This is the last gear of a servo actuator, and it sits on the output shaft. Heights are from the gear's lower face.

- Pinion: 14 teeth, module 0.4, 20°, shift +0.4, centre distance 11 mm, teeth from -0.3 to 8.4 mm.
- Shaft: seat 6.82 mm across; a 7.6 mm shoulder at 6.5 mm stops the gear; a key 2 mm wide stands 0.8 mm out of the seat.
- The gear turns in a round well of 17.2 mm diameter. Another wheel runs across it at 8.4 mm.
- Torque 4.51 N m for a second, 1.47 N m continuous, both ways, in grease.
- Tooth play shows directly at the output: at most 0.15 deg from this mesh.
- 1,200 a year.

With 11 mm between centres, module 0.4 gives 55 teeth in all, so this gear has 41. A shift of -0.4 brings the tips to 16.88 mm, 0.16 mm clear of the well.

Peak torque puts 4.51 / 0.0082 = 550 N on the teeth. They get nearly the full length of the pinion's teeth: 8 mm, with 0.4 mm left under the crossing wheel. The shaft's shoulder lies lower, at 6.5 mm, so a recess 12.4 mm across and 1.5 mm deep takes it while the rim keeps its full face.

The gear is turned and hobbed from 16MnCr5, hardened, and ground in the bore to 6.8 mm, which gives a press of 0.02 mm. The keyway is 1 mm deep and leaves 0.2 mm over the key, so the key can't push the gear off centre. Thinning the teeth by 0.02 mm gives 0.14 deg of play.

The part in CadQuery (millimetres):

```python
"""Output gear."""

from math import acos, cos, degrees, pi, radians, sin, tan
import cadquery as cq

MODULE = 0.4
TEETH = 41
SHIFT = -0.4
BACKLASH = 0.02
PRESSURE = 20
TIP = MODULE * (TEETH + 2 + 2 * SHIFT)
ROOT = MODULE * (TEETH - 2.5 + 2 * SHIFT)
STUB_CHAMFER = 0.2
GEAR_W = 8
GEAR_RECESS_D = 12.4
GEAR_RECESS_DEPTH = 1.5
GEAR_RECESS_R = 0.6
GEAR_BORE = 6.8
KEY_W = 2
KEYWAY_DEPTH = 1


def polar(radius, angle):
    return radius * cos(radians(angle)), radius * sin(radians(angle))


def half_tooth(radius):
    """Half the angle that a tooth spans at a radius, in degrees."""
    pressure, pitch_r = radians(PRESSURE), MODULE * TEETH / 2
    thick = MODULE * (pi / 2 + 2 * SHIFT * tan(pressure)) - BACKLASH
    roll = acos(min(1, pitch_r * cos(pressure) / radius))
    return degrees(thick / (2 * pitch_r) + tan(pressure) - pressure - tan(roll) + roll)


def toothed():
    """Involute teeth, the first on +x; each flank is an arc through three points of the involute."""
    low, high = ROOT / 2, TIP / 2
    start = max(low, MODULE * TEETH / 2 * cos(radians(PRESSURE)))
    middle = (start + high) / 2
    a_start, a_middle, a_high = (half_tooth(r) for r in (start, middle, high))
    pitch = 360 / TEETH

    profile = cq.Workplane("XY").moveTo(*polar(low, -a_start))
    for i in range(TEETH):
        a = i * pitch
        profile = (
            profile
            .lineTo(*polar(start, a - a_start))
            .threePointArc(polar(middle, a - a_middle), polar(high, a - a_high))
            .threePointArc(polar(high, a), polar(high, a + a_high))
            .threePointArc(polar(middle, a + a_middle), polar(start, a + a_start))
            .lineTo(*polar(low, a + a_start))
            .threePointArc(polar(low, a + pitch / 2), polar(low, a + pitch - a_start))
        )
    return profile.close()


recess = (
    cq.Workplane("XY", origin=(0, 0, GEAR_W - GEAR_RECESS_DEPTH))
    .circle(GEAR_RECESS_D / 2)
    .extrude(GEAR_RECESS_DEPTH)
    .faces("<Z")
    .edges()
    .fillet(GEAR_RECESS_R)
)
keyway = (
    cq.Workplane("XY")
    .rect(GEAR_BORE / 2 + KEYWAY_DEPTH, KEY_W, centered=(False, True))
    .extrude(GEAR_W)
)

result = (
    toothed()
    .extrude(GEAR_W)
    .cut(recess)
    .copyWorkplane(cq.Workplane("XY", origin=(0, 0, GEAR_W - GEAR_RECESS_DEPTH)))
    .pushPoints([(0, 0)])
    .cskHole(GEAR_BORE, GEAR_BORE + 2 * STUB_CHAMFER, 90)
    .cut(keyway)
)
```
